A generator set's main breaker and its live copper bars stand in a steel cabinet that is open at the front. Close it. Only someone with a tool may get at the bars, but the breaker's toggle has to stay in reach.

The cabinet is 450 wide and 920 high and stands directly on a steel deck. Heights count from that deck. The breaker's raised front is 120 wide and 160 high, centred at 490, and stands 6 mm proud of the cabinet's front edge. Holes for 4.8 mm tapping screws are ready at 909, 185 each side of the middle, and at 100, 208 each side.

The breaker and bars give off heat at 1443 A, so air must pass from bottom to top. Nothing thicker than 12 mm may enter. One person takes the cover off. 150 a year.

A shallow lid in 2 mm DC01, laser-cut, folded and powder coated, weighs under 7 kg, so one person can handle it. Four screws hold it, and each needs a tool.

Its rim is 14 deep and laps over the cabinet's sides and top with 2.5 mm of play. There is no rim at the bottom, where the deck is in the way. The sheet ends 1 mm above it.

The breaker's front comes through a window of 124 × 164, which leaves 2 mm all round.

For the air there are two rows of 24 upright slots, one centred at 110 and the other at 810. Warm air leaves at the top and draws cool air in below. Each slot is 6 × 80, so each row has 115 cm² open, and 6 mm is too narrow for a finger.

CAD program (CadQuery, mm):

```python
"""Breaker cover."""

import cadquery as cq

CLEARANCE = {4: 4.5, 5: 5.5, 6: 6.6, 6.3: 7, 8: 9, 10: 11, 12: 13.5, 16: 17.5, 20: 22}
SHEET = 2  # also the inside radius of its bends
CABINET = (450, 920, 450)
BOX_SCREW_IN = 11
COVER_RIM = 14
COVER_TAB_UP = 100
COVER_TAB_IN = 17
BREAKER_UP = 490


def flange(plane, corner, length, depth, t=SHEET):
    """A flange folded up along an outer corner line. The flat sheet ends 2 t short of that line; the plane's x points away from it."""
    return (
        cq.Workplane(plane, origin=corner)
        .moveTo(-2 * t, 0)
        .tangentArcPoint((0, 2 * t), relative=False)
        .lineTo(0, depth)
        .lineTo(-t, depth)
        .lineTo(-t, 2 * t)
        .radiusArc((-2 * t, t), t)
        .close()
        .extrude(length)
    ) if False else (
        cq.Workplane(plane, origin=corner)
        .moveTo(-2 * t, 0)
        .threePointArc((-2 * t + 2 * t * 0.5**0.5, 2 * t - 2 * t * 0.5**0.5), (0, 2 * t))
        .lineTo(0, depth)
        .lineTo(-t, depth)
        .lineTo(-t, 2 * t)
        .threePointArc((-2 * t + t * 0.5**0.5, 2 * t - t * 0.5**0.5), (-2 * t, t))
        .close()
        .extrude(length)
    )


width, height, _ = CABINET
over = 2 * SHEET + 0.5
right, bottom, top = width / 2 + over, 1, height + over
x1, y1 = right - 2 * SHEET, top - 2 * SHEET  # ends of the flat sheet

# z = 0 is its outer face, +z inward.
sheet = cq.Workplane("XY", origin=(0, bottom, 0)).box(2 * x1, y1 - bottom, SHEET, centered=(True, False, False))
side = flange("XZ", (right, y1, 0), y1 - bottom, COVER_RIM)
cover = (
    sheet.union(side)
    .union(side.mirror("YZ"))
    .union(flange("YZ", (-x1, top, 0), 2 * x1, COVER_RIM))
)

tab_x = width / 2 - COVER_TAB_IN
screws = (
    cq.Workplane("XY")
    .pushPoints([
        (-(width - 80) / 2, height - BOX_SCREW_IN),
        ((width - 80) / 2, height - BOX_SCREW_IN),
        (-tab_x, COVER_TAB_UP),
        (tab_x, COVER_TAB_UP),
    ])
    .circle(CLEARANCE[5] / 2)
    .extrude(SHEET)
)
breaker = (
    cq.Workplane("XY", origin=(0, BREAKER_UP, 0))
    .rect(124, 164)
    .extrude(SHEET)
    .edges("|Z")
    .fillet(6)
)
grilles = (
    cq.Workplane("XY", origin=(0, height / 2, 0))
    .rarray(15, height - 2 * 110, 24, 2)
    .rect(6, 80)
    .extrude(SHEET)
)

result = cover.cut(screws).cut(breaker).cut(grilles)
```
